Design the thigh that links hip and knee of a small toy robot, 100,000 a year. Children pose it by hand.

Datum: middle of the hip's spread axis; x outwards, y back, z up.

- Hip block: a barrel 7 mm in diameter and 8 mm long, along y on the datum. A 5.2 mm neck leaves it inwards and meets an 8 mm collar at x −6.1. The pelvis wall is at x −7.2.
- The barrel turns on a 2 mm steel pin, 13.5 mm long and knurled over the last 2.6 mm at its back end, which the thigh must hold fast. The barrel grips the pin only from y −4 to 2. The leg spreads 57° outwards and 9° inwards.
- Knee: axis along x at z −39. The shin's cheeks are 10.1 mm apart and hold a 2 mm steel pin by a knurl 3.5 mm long. The knee bends 103° and must hold by friction, but never turn the pin in the shin.
- A child may pull the leg with 67 N.

Two hinges at right angles decide the tool. I pull along x, so that the knee's bore lies along the pull and the hip's pocket opens inwards; the spread pin's hole is then the only one that needs a side pin.

The pocket is 8.3 mm wide for the 8 mm barrel, and opens at the top to let the neck through as the leg spreads. The open top reaches outwards to x 0.8. If it ended at x 0.5, the neck would meet the edge of the pocket's roof at 55°, 2° short of the 57° asked; at x 0.8 that edge lies 0.8 × sin 57° + 3.83 × cos 57° = 2.76 mm from the neck's axis at full spread, 0.16 mm clear of its 2.6 mm radius. The pin sits in a 1.97 mm hole, and its knurl bites into the back seat. The shorter seat, in front, holds 1.4 mm of the pin behind its point. The barrel's grip is centred at y −1 and the seats at about y −4.9 and 5.7, so under 67 N the front one takes 67 × 6.7 / 10.6 = 42 N and bears 42 / (2 × 1.4) = 15 MPa, little for ABS.

The knee's eye is 9.8 mm wide but grips only 6.4 mm of the pin, at 1.92 mm. The rest is opened to 2.1 mm, so that the knurl in the shin holds more than the eye. Three pockets from the inner side leave an outer wall of about 1.8 mm, with cross ribs between them.

The part in build123d (millimetres):

```python
"""Left thigh."""

import functools
import math
from build123d import *

DRAFT = 1
LUG_DRAFT = 0.6
PLAY = 0.15  # at each side of a tongue, and round an inlay
FRICTION = 0.08
SLIP = 0.1
LEAD_IN = 0.3
PIN = 2
PIN_HOLE = PIN - 0.03
EYE_HOLE = PIN - FRICTION
HINGE_PINS = {"Elbow pin": (10, 2.4), "Carrier pin": (11.5, 2.4), "Shoulder pin": (12, 3.5), "Hinge pin": (13.5, 2.6), "Knee pin": (17, 3.5), "Bracket pin": (18.5, 2.8), "Foot pin": (26, 4)}
KNEE_GRIP = 6.4
HIP_HALF = 4
THIGH, THIGH_HALF, KNEE_HALF, KNEE_EYE, THIGH_BACK = 39, 6.4, 4.9, 5.2, 7.4
THIGH_SIDE = [(-6, -32), (-6.4, -18), (-8, -15), (-8, 3), (-5, 7.5), (5, 7.5), (THIGH_BACK, 3), (THIGH_BACK, -11), (6.4, -16), (6, -32)]
THIGH_FRONT_HALF = [(THIGH_HALF, 6.8, 6), (THIGH_HALF, -13), (5.7, -16), (KNEE_HALF, -31), (KNEE_HALF, -46)]
THIGH_POCKETS = [(-6, 5.2, -14.4, -6.8, 4.5), (-4.3, 4.3, -24, -16, 3.7), (-4.1, 4.1, -35, -25.4, 3.2)]
SHIELD_HALF, SHIELD_BOSS_HALF = [(4.2, 1), (4.4, -5), (2.4, -13.5)], [(2, -3.5), (1.3, -11)]
THIGH_RIBS = [-19, -22, -25, -28]
SIDE = Plane.YZ
FRONT = Plane.XZ
BACK = Plane((0, 0, 0), (-1, 0, 0), (0, 1, 0))
SPREAD_BORE = (BACK, (0, 0), PIN_HOLE, THIGH_BACK, THIGH_BACK - HINGE_PINS["Hinge pin"][0] - 0.2)


def mirrored(half):
    """A whole outline from its half."""
    return [*half, *((-p[0], *p[1:]) for p in reversed(half) if p[0])]


def shifted(points, du, dv):
    return [(p[0] + du, p[1] + dv, *p[2:]) for p in points]


def box(u0, u1, v0, v1, *radius):
    return [(u0, v0, *radius), (u1, v0, *radius), (u1, v1, *radius), (u0, v1, *radius)]


def lobe(before, centre, radius, after):
    """Corners that lead an outline from one point anticlockwise round an eye to the next."""
    def touch(point, way):
        du, dv = point[0] - centre[0], point[1] - centre[1]
        return math.atan2(dv, du) + way * math.acos(radius / math.hypot(du, dv))

    start = touch(before, 1)
    step = (touch(after, -1) - start) % math.tau / 4
    reach = radius / math.cos(step)
    return [before, *((centre[0] + reach * math.cos(start + k * step), centre[1] + reach * math.sin(start + k * step), radius) for k in (1, 3)), after]


def sketch(plane, points, height=0, inset=0):
    """The face inside an outline, set in all round by inset."""
    spots = [Vector(p[0], p[1]) for p in points]
    hand = math.copysign(1, sum(a.cross(b).Z for a, b in zip(spots, spots[1:] + spots[:1])))
    corners = []
    for k, spot in enumerate(spots):
        come, go = (spot - spots[k - 1]).normalized(), (spots[(k + 1) % len(spots)] - spot).normalized()
        turn = math.atan2(come.cross(go).Z, come.dot(go))
        tip = spot + Vector(0, 0, hand).cross(come + go) * (inset / (1 + come.dot(go)))
        if len(points[k]) == 2:
            corners.append([tip])
            continue
        radius = max(points[k][2] - inset * hand * math.copysign(1, turn), 0.2)
        leg = radius * math.tan(abs(turn) / 2)
        corners.append([tip - come * leg, tip + (go - come).normalized() * (radius / math.cos(turn / 2) - radius), tip + go * leg])
    edges = []
    for corner, following in zip(corners, corners[1:] + corners[:1]):
        if len(corner) == 3:
            edges.append(Edge.make_three_point_arc(*corner))
        if (following[0] - corner[-1]).length > 1e-5:
            edges.append(Edge.make_line(corner[-1], following[0]))
    return plane.offset(height) * Face(Wire(edges))


def slope(degrees):
    return math.tan(math.radians(degrees))


def stack(plane, points, levels):
    """An outline lofted through levels (height, inset)."""
    return Solid.make_loft([sketch(plane, points, *level).outer_wire() for level in levels], ruled=True)


def slab(plane, points, front, back, edge=0, inset=0):
    """An outline drafted both ways from its plane, with chamfered edges."""
    def half(depth):
        rise = abs(depth) * slope(DRAFT) + inset
        return [(depth - math.copysign(edge, depth), rise), (depth, rise + edge)] if edge else [(depth, rise)]

    return stack(plane, points, [*half(-back)[::-1], (0, inset), *half(front)])


def turned(plane, centre, profile, sweep=360):
    """A profile (radius, height) revolved about the plane's normal."""
    return plane * (Pos(*centre) * Solid.revolve(sketch(Plane.XZ, profile), sweep, Axis.Z))


def core_pin(plane, centre, diameter, mouth, floor, reach=0.6):
    """A bore or slot with a lead-in at its mouth, carried on outward by reach."""
    out = math.copysign(1, mouth - floor)
    if isinstance(diameter, tuple):
        u, v = (size / 2 for size in diameter)
        return stack(plane, shifted(box(-u, u, -v, v), *centre), [(floor, 0), (mouth - out * LEAD_IN, 0), (mouth, -LEAD_IN), (mouth + out * reach, -LEAD_IN)])
    r = diameter / 2
    return turned(plane, centre, [(0, floor), (r, floor), (r, mouth - out * LEAD_IN), (r + LEAD_IN, mouth), (r + LEAD_IN, mouth + out * reach), (0, mouth + out * reach)])


def cut(*tools):
    for tool in tools:
        add(tool, mode=Mode.SUBTRACT)


def pad(plane, points, start, end, draft=DRAFT, inset=0, mode=Mode.ADD):
    """An outline extruded with draft: a pad, or with Mode.SUBTRACT a pocket."""
    if draft:
        loft([sketch(plane, points, start, inset), sketch(plane, points, end, inset + abs(end - start) * slope(draft))], ruled=True, mode=mode)
    else:
        extrude(sketch(plane, points, start, inset), amount=end - start, dir=plane.z_dir, mode=mode)


pocket = functools.partial(pad, mode=Mode.SUBTRACT)


def trim(plane, points):
    """Keeps what lies inside an outline."""
    pad(plane, points, -200, 200, draft=0, mode=Mode.INTERSECT)


def bores(*holes, reach=0.6):
    cut(*(core_pin(*hole, reach) for hole in holes))


def eye_bore(plane, centre, half, grip=None):
    """The bore of a hinge's tongue, with a lead-in at both ends. Beyond the length of its grip it only guides the pin."""
    step, far_end = (half - grip, PIN + SLIP) if grip else (0, EYE_HOLE)
    bores((plane, centre, EYE_HOLE, half, step), (plane, centre, far_end, -half, step))


@functools.cache
def make_left_thigh():
    slot = HIP_HALF + PLAY
    with BuildPart() as thigh:
        add(slab(SIDE, [*THIGH_SIDE, *lobe(THIGH_SIDE[0], (0, -THIGH), KNEE_EYE, THIGH_SIDE[-1])[2:0:-1]], THIGH_HALF + 0.2, THIGH_HALF + 0.2, 1.4))
        trim(FRONT, mirrored(THIGH_FRONT_HALF))
        pad(FRONT, mirrored(SHIELD_HALF), 7.6, 8.7, draft=25)
        pad(FRONT, mirrored(SHIELD_BOSS_HALF), 8.5, 9.2, draft=25)
        for z in THIGH_RIBS:
            pad(SIDE, box(-2.6, 2.6, z - 0.9, z + 0.9), KNEE_HALF - 0.3, KNEE_HALF + 1.1, draft=10)
        pocket(SIDE, box(-slot, slot, -5.2, 3.8), 3.8, -THIGH_HALF - 1, draft=-LUG_DRAFT)
        pocket(SIDE, box(-slot - 0.05, slot + 0.05, 0, 9), 0.8, -THIGH_HALF - 1, draft=-LUG_DRAFT)  # clears the hip's neck at 57 degrees of spread
        for *limits, floor in THIGH_POCKETS:
            pocket(SIDE, box(*limits, 1), -THIGH_HALF - 0.5, floor)
        bores(SPREAD_BORE)
        eye_bore(SIDE, (0, -THIGH), KNEE_HALF, KNEE_GRIP)
    return thigh.part


result = make_left_thigh()
```
